If a patient lift loses power, the carer pulls a lever to let the person down. It has to be found at once and pulled with a wet or gloved hand.

The shaft to be turned ends in a 12 mm square, 5 mm high, with an M4 thread on its axis. It turns through 60 degrees, and a spring brings it back. The smooth top of a plastic hood lies 3 mm below the foot of the square and must not be rubbed. Design for 100 N of hand force about 60 mm from the axis. It will be wiped with disinfectant. Yearly need: 500. We don't want to pay for a mould.

Printing in PA12 powder suits 500 a year without a mould, and it allows a paddle that curves up and widens toward the hand. The powder part is dyed orange so that it stands out. As printed, its surface is rough and porous and would hold dirt when wiped, so it must also be smoothed with solvent vapour.

The hub is a disc 36 mm across and 8 mm high. A 12.3 mm square socket takes the full 5 mm of the shaft and leaves a 3 mm roof, which an M4 screw clamps down. The disc ends level with the foot of the square, so the 3 mm gap to the hood remains.

The pull gives 100 × 62 = 6.2 N m. In the socket that means about 26 MPa at the corners, acceptable for this nylon.

The paddle rises to 49 mm, where fingers can get behind it, and grows from 15 to 31 mm in width. Near the hub it is about 15 × 8 mm, and bending there is about 20 MPa.

The part in FreeCAD (millimetres):

```python
"""Release lever. A disc on the shaft's square, and a paddle that rises toward +Y."""

import math
import FreeCAD as App
import Part
from FreeCAD import Vector

CLEAR = {3: 3.4, 4: 4.5, 5: 5.5, 6: 6.6, 8: 9}  # ISO 273 medium


def panel(x0, x1, y0, y1, r):
    """The outline of a rectangle with rounded corners, anticlockwise in XY."""
    d = r * (1 - math.sqrt(0.5))  # from the corner to the middle of its arc, along x and y
    arcs = [
        Part.Arc(Vector(x0, y0 + r, 0), Vector(x0 + d, y0 + d, 0), Vector(x0 + r, y0, 0)),
        Part.Arc(Vector(x1 - r, y0, 0), Vector(x1 - d, y0 + d, 0), Vector(x1, y0 + r, 0)),
        Part.Arc(Vector(x1, y1 - r, 0), Vector(x1 - d, y1 - d, 0), Vector(x1 - r, y1, 0)),
        Part.Arc(Vector(x0 + r, y1, 0), Vector(x0 + d, y1 - d, 0), Vector(x0, y1 - r, 0)),
    ]
    edges = []
    for arc, following in zip(arcs, arcs[1:] + arcs[:1]):
        edges.append(arc.toShape())
        edges.append(Part.LineSegment(arc.EndPoint, following.StartPoint).toShape())
    return Part.Wire(edges)


RELEASE_HUB = 8
RELEASE_SQUARE, RELEASE_HEAD = 12, 5
PADDLE = [(11, 4, 75, 15, 8), (22, 20, 45, 16, 10), (42, 35, 33, 25, 9), (62, 46, 28, 31, 7)]  # sections: y, z, rise, width, thickness

hub = Part.makeCylinder(18, RELEASE_HUB)
hub = hub.makeFillet(3, [e for e in hub.Edges if e.CenterOfMass.z > RELEASE_HUB - 0.01])

sections = []
for y, z, rise, w, t in PADDLE:
    section = panel(-w / 2, w / 2, -t / 2, t / 2, 2.5)
    section.Placement = App.Placement(Vector(0, y, z), App.Rotation(Vector(1, 0, 0), rise - 90))
    sections.append(section)
paddle = Part.makeLoft(sections, True, False, False, 8)

side = RELEASE_SQUARE + 0.3
square = Part.makeBox(side, side, RELEASE_HEAD, Vector(-side / 2, -side / 2, 0))
hole = Part.makeCylinder(CLEAR[4] / 2, RELEASE_HUB)

result = hub.fuse(paddle).cut(square).cut(hole)
Part.show(result)
```
